Datum: the pack's middle; z 0 is its underside; +y is the docking direction.
- Houses a drone's cells and slides onto a rail.
- Cells: 67 × 172 × 52 mm, 1,080 g; the 67 mm may swell by a tenth.
- T rail: stem 24 mm, head 34 mm, 10 mm high, head's underside at z 6. Docked, the heads lie under the pack's last 40 mm at each end. The stem runs on under the strap's lug to y −120.8, where a screw through the strap's clamp plate locks the pack to it.
- Connector in the rear face: 21 × 10 mm body at z 30, screws 15.5 mm to each side.
- Lid: 2.5 mm thick, top at z 70; screws at x ±37.5, y ±102.5; tongues 1.4 × 2 mm along x ±39.7 and y ±104.7.
- Carrying strap, 25 × 1.5 mm, rises up the front under a 2 mm clamp plate with screws at x ±8, z 25 and 34, and x 0, z 14.
- The second pack sits 93 mm away, centre to centre.
- Lifting snatch: 38 N. Rain, −20 to 45 °C.
- 100 a year.

The rail must run under the cells, so a tunnel rises into the floor and the cells stand on its roof at z 12.1. Its lips are 5.7 mm thick and exist only at the two ends, so the pack lifts off after 40 mm of travel. The grooves flare at the rear to find the rail.

I print the case in PA12, because the T groove and inner ribs would need a costly mould. Walls are 1.8 mm, with 3.5 mm at the connector. At 85 mm wide, the case leaves 7.2 mm beside the cells for soft pads and swelling.

Thin long walls would bow outward. A thicker rim therefore carries a groove that takes the lid's tongues, with 0.5 mm round them for adhesive. The groove is broken at the four corners, so the bead must run on across the rim round each corner; only then does it also keep rain out. A 3 mm breather opens into the sheltered tunnel.

At the front, a lug has a step 1.3 mm deep across its face, so the plate squeezes the 1.5 mm strap. A loop higher up keeps the strap close to the case.

The model, in CadQuery:

```python
"""Battery case."""

import cadquery as cq

CLEAR = {2: 2.4, 3: 3.4, 4: 4.5}             # clearance holes
SINK_D = 6.9                                 # countersink for ISO 10642 M3
RIM_H = 4


def four(x, y):
    return [(sx * x, sy * y) for sy in (-1, 1) for sx in (-1, 1)]


PACK_W = 85
PACK_L = 215
PACK_H = 70
PACK_WALL = 1.8
LID_T = 2.5
RAIL, RAIL_PLAY = (12, 17, 10), 0.3                          # T rail: half widths of stem and head, height
RAIL_UNDER, RAIL_GRIP, LEAD_IN = 6, 40, (3, 12)              # the head holds only a pack's ends, and all entries taper
RAIL_ROOF = RAIL[2] + RAIL_PLAY + PACK_WALL
CELLS = (67, 172, 52)
CELLS_Y = -10
PACK_RIM, TONGUE, BOND_LINE = 5.4, (1.4, 2), 0.5             # the lid's tongues hook into a groove of the rim and keep the walls in
BREATHER_D, BREATHER_Y = 3, 86                               # the sealed pack breathes into its rail's tunnel
PACK_SCREWS = four(PACK_W / 2 - 5, PACK_L / 2 - 5)
CONTACT_Z, CONTACT_SCREW, CONTACT_WALL = 30, 15.5, 3.5       # XT90 panel connectors
CONTACT_BODY = (21, 10)
LUG_OUT, LUG_TOP, KEEPER_Z = 12, 41, 60
STRAP_W = 25
STRAP_GRIP = 1.3
STRAP_START = 20
STRAP_SCREWS = [(x, z) for z in (25, 34) for x in (-8, 8)]
FITTING_SCREWS = [*STRAP_SCREWS, (0, 14)]


def post(d, z0, z1, at=((0, 0),), plane="XY"):
    return cq.Workplane(plane).workplane(offset=z0).pushPoints(at).circle(d / 2).extrude(z1 - z0)


def block(w, l, z0, z1, at=((0, 0),), plane="XY"):
    return cq.Workplane(plane).workplane(offset=z0).pushPoints(at).rect(w, l).extrude(z1 - z0)


def tapered(sections):
    """A bar along y through rectangles of (y, half width, bottom, top)."""
    wires = [
        cq.Wire.makePolygon(
            [cq.Vector(-half, y, z0), cq.Vector(half, y, z0), cq.Vector(half, y, z1), cq.Vector(-half, y, z1)],
            close=True,
        )
        for y, half, z0, z1 in sections
    ]
    return cq.Workplane(obj=cq.Solid.makeLoft(wires, True))


def rail_groove(body):
    """Lips at both ends of a pack go under the rail's heads, and flare toward the rear. Drawn out by their length, the pack lifts off."""
    (stem, head, top), (ease, run), end = (size + RAIL_PLAY for size in RAIL), LEAD_IN, PACK_L / 2
    lip, front = RAIL_UNDER - RAIL_PLAY, RAIL_GRIP - end
    body = (
        body.cut(block(2 * stem, PACK_L, 0, top))
        .cut(block(2 * head, PACK_L, lip, top))
        .cut(block(2 * head, PACK_L - 2 * RAIL_GRIP, 0, top))
    )
    for y, mouth in ((front, 0), (end, ease)):
        body = body.cut(tapered([(y - run, stem, 0, top), (y, stem + ease, 0, top)]))
        body = body.cut(tapered([(y - run, head, lip, top), (y, head + mouth, lip - ease, top + mouth)]))
    return body


def lid_tongues(z, play=0):
    """A tongue under each side of a pack's lid, down from z; with play, their grooves."""
    (w, h), x, y = TONGUE, PACK_W / 2 - PACK_WALL - 1, PACK_L / 2 - PACK_WALL - 1
    sides = block(w + 2 * play, PACK_L - 24 + 2 * play, z - h - play, z, [(-x, 0), (x, 0)])
    ends = block(PACK_W - 24 + 2 * play, w + 2 * play, z - h - play, z, [(0, -y), (0, y)])
    return sides.union(ends)


CONTACT_SCREWS = [(-CONTACT_SCREW, 0), (CONTACT_SCREW, 0)]

top, end = PACK_H - LID_T, PACK_L / 2
case = (
    cq.Workplane("XY")
    .rect(PACK_W, PACK_L)
    .extrude(top)
    .edges("|Z")
    .fillet(3)
    .cut(block(PACK_W - 2 * PACK_WALL, PACK_L - 2 * PACK_WALL, PACK_WALL, top - RIM_H))
    .cut(block(PACK_W - 2 * PACK_RIM, PACK_L - 2 * PACK_RIM, PACK_WALL, top))
    .cut(lid_tongues(top, BOND_LINE))
)

tunnel, (ease, run) = RAIL[1] + RAIL_PLAY + PACK_WALL, LEAD_IN
case = (
    case.union(tapered([(-end, tunnel, 0, RAIL_ROOF), (end - run, tunnel, 0, RAIL_ROOF), (end, tunnel + ease, 0, RAIL_ROOF + ease)]))
    .union(block(PACK_W - 2, 2, 1, RAIL_ROOF + 9, [(0, CELLS_Y + side * (CELLS[1] / 2 + 1.3)) for side in (-1, 1)]))   # ribs round the cells
    .union(block(PACK_W - 2, 2, 1, RAIL_ROOF, [(0, CELLS_Y + y) for y in (-60, 0, 60)]))
    .union(block(8, 8, top - 12, top, PACK_SCREWS))
    .cut(post(4, top - 7, top, PACK_SCREWS))
)

rear = cq.Plane(origin=(0, end, CONTACT_Z), xDir=(1, 0, 0), normal=(0, 1, 0))
case = (
    case.union(block(46, 18, -CONTACT_WALL, 0, plane=rear))
    .cut(block(*(size + 1 for size in CONTACT_BODY), -CONTACT_WALL, 0, plane=rear))
    .copyWorkplane(cq.Workplane(rear))
    .pushPoints(CONTACT_SCREWS)
    .cskHole(CLEAR[3], SINK_D, 90, CONTACT_WALL)
)

front = cq.Plane(origin=(0, -end, 0), xDir=(1, 0, 0), normal=(0, -1, 0))
half, low = STRAP_W / 2, RAIL[2] + RAIL_PLAY
lug = (
    cq.Workplane(front)
    .polyline([(3 - half, low), (half - 3, low), (half, STRAP_START), (half, LUG_TOP), (-half, LUG_TOP), (-half, STRAP_START)])
    .close()
    .extrude(LUG_OUT + STRAP_GRIP)
)
case = (
    case.union(lug)
    .cut(block(STRAP_W + 1, LUG_TOP - STRAP_START + 1, LUG_OUT, LUG_OUT + 2, [(0, (LUG_TOP + STRAP_START) / 2)], front))
    .cut(post(2.3, LUG_OUT - 8, LUG_OUT + STRAP_GRIP, FITTING_SCREWS, front))
    .union(block(STRAP_W + 7, 3.5, 0, LUG_OUT + 4.5, [(0, KEEPER_Z)], front))        # keeper round the handle
    .cut(block(STRAP_W + 2, 3.5, 0, LUG_OUT + 2.2, [(0, KEEPER_Z)], front))
)
for side in (-1, 1):                                 # gussets under the keeper
    case = case.union(
        cq.Workplane("YZ", origin=(side * (half + 2.25), 0, 0))
        .polyline([(-end, KEEPER_Z), (-end - LUG_OUT - 4, KEEPER_Z), (-end, KEEPER_Z - 8)])
        .close()
        .extrude(1.25, both=True)
    )

case = rail_groove(case)
case = case.cut(post(BREATHER_D, 0, RAIL_ROOF, [(0, BREATHER_Y)]))
case = case.cut(
    cq.Workplane("YZ")
    .polyline([(end - 3, 0), (end, 0), (end, 1.5)])
    .close()
    .extrude(PACK_W, both=True)
)

result = case
```
